Four fans stand above one another in a shallow housing and pull air through one coil. If a fan stops, its neighbours must not draw air back through it. Design the divider that goes between two fans; 1,000 a year.

From the housing's centreline and the door's face: inside, the housing is 576 mm wide, bevelled at the front to 486 mm, and 123.5 mm deep. Its rim stands 4 mm off the door's face, on a foam seal that is 6 mm thick when free. The door has an opening 520 mm wide, with the coil's fins 11.5 mm behind its face. Fan centres are 229 mm above and below, and each fan has a grille 400 mm across against the housing's front. M5 screws come through the front at ±184 mm, 17 mm above the divider's underside. Cables run down the right side, 264 mm from centre and 35 mm forward, through a 20 mm grommet. The divider goes in from the door's side.

Air would slip round a divider that ended at the door's face, so this one has a tongue that passes into the door's opening. It is 500 mm wide, 10 mm clear at each side, and ends 5 mm from the fins. Only foam holds the rim 4 mm off the door, and a slam can squeeze it: a tongue that ended 2 mm from the fins would dent them if the foam gave 2 mm more, and one that ended 4 mm from them would touch just as the rim met the door. At 5 mm the rim is stopped by the door first, with 1 mm to spare. That leaves the air a slot of 5 mm, against 11.5 mm at a divider that ended at the door's face.

The pressure on it is slight, so 1.5 mm DC01 steel will do, laser cut, bent once and powder coated. The outline follows the housing's sides and bevels with 1 mm of play, which lets a coated piece slide in. Beside the lip it stops 3 mm short of the front, where the bend begins; that leaves a gap 19 mm long at each corner.

A lip 450 mm wide turns up against the housing's front. It carries two clinch nuts for the screws, so no tool is needed inside. The lip is 27 mm high; the grille above begins at 29 mm. A 20 mm hole at the right takes the cables' grommet, which keeps their insulation off the cut edge and the leak small.

The model, in CadQuery:

```python
"""Partition. Shelf between two fans; its tongue reaches to the fins, so that no fan draws through a stopped one. The topmost of the three, built with display = True, is notched for a display in the housing's front.

x = 0 lies 32 mm to the right of the housing's centreline, y = 0 is the door's face, with y toward the fins, and z = 0 is the shelf's underside."""

from math import radians, tan
import cadquery as cq

SHEET = 1.5
M5_CLINCH = 6.4
GROMMET_HOLE = 20
COIL_Y = 42.5
TONGUE_GAP = 5  # to the fins; more than MODULE_GAP, so that the rim meets the door first
CENTRE_X = -32  # centreline of the coil and the fan housing
FIN_D = 62
MODULE_W, MODULE_D, SIDE_D, BEVEL, MODULE_GAP = 579, 125, 60, 55, 4
BEVEL_RUN = (MODULE_D - SIDE_D) / tan(radians(BEVEL))
FACE_Y = SHEET - MODULE_D
PARTITION_SCREW_X, PARTITION_SCREW_Z, PARTITION_LIP, PARTITION_LIP_L, TONGUE_W = (184, 184, 123), 17, 27, 450, 500
DUCT_X = 232
DUCT_Y = -35


def module_outline(inset):
    """Corners of the fan housing in plan, inset from its outside."""
    side, face = MODULE_W / 2 - inset, MODULE_W / 2 - BEVEL_RUN - inset * tan(radians(BEVEL / 2))
    half = [(side, -MODULE_GAP), (side, inset * tan(radians(45 - BEVEL / 2)) - SIDE_D), (face, inset - MODULE_D)]
    return [(CENTRE_X - x, y) for x, y in half] + [(CENTRE_X + x, y) for x, y in reversed(half)]


display = False

y = FACE_Y + SHEET / 2

# shelf, ending where the bend of the lip begins
shelf = (
    cq.Workplane("XY")
    .polyline(module_outline(SHEET + 1))
    .close()
    .extrude(SHEET)
    .intersect(
        cq.Workplane("XY")
        .center(CENTRE_X, (FACE_Y + 2 * SHEET - MODULE_GAP) / 2)
        .rect(MODULE_W, -FACE_Y - 2 * SHEET - MODULE_GAP)
        .extrude(SHEET)
    )
)
tongue = (
    cq.Workplane("XY")
    .center(CENTRE_X, 0)
    .rect(TONGUE_W, 2 * (COIL_Y - FIN_D / 2 - TONGUE_GAP))
    .extrude(SHEET)
    .edges("|Z")
    .fillet(2)
)
grommet_hole = cq.Workplane("XY").center(DUCT_X, DUCT_Y).circle(GROMMET_HOLE / 2).extrude(SHEET)

# bent lip
lip = (
    cq.Workplane("YZ", origin=(CENTRE_X, 0, 0))
    .moveTo(FACE_Y, PARTITION_LIP)
    .lineTo(FACE_Y, 2 * SHEET)
    .tangentArcPoint((2 * SHEET, -2 * SHEET))
    .lineTo(y + 10, 0)
    .lineTo(y + 10, SHEET)
    .lineTo(FACE_Y + 2 * SHEET, SHEET)
    .tangentArcPoint((-SHEET, SHEET))
    .lineTo(FACE_Y + SHEET, PARTITION_LIP)
    .close()
    .extrude(PARTITION_LIP_L / 2, both=True)
)

x = PARTITION_SCREW_X[2 if display else 0]
screw_holes = (
    cq.Workplane("XZ", origin=(CENTRE_X, y, 0))
    .pushPoints([(s * x, PARTITION_SCREW_Z) for s in (-1, 1)])
    .circle(M5_CLINCH / 2)
    .extrude(SHEET, both=True)
)

partition = shelf.union(tongue).cut(grommet_hole).union(lip).cut(screw_holes)
if display:
    partition = partition.cut(cq.Workplane("XY", origin=(CENTRE_X, FACE_Y, 0)).box(100, 60, 2 * PARTITION_LIP))

result = partition
```
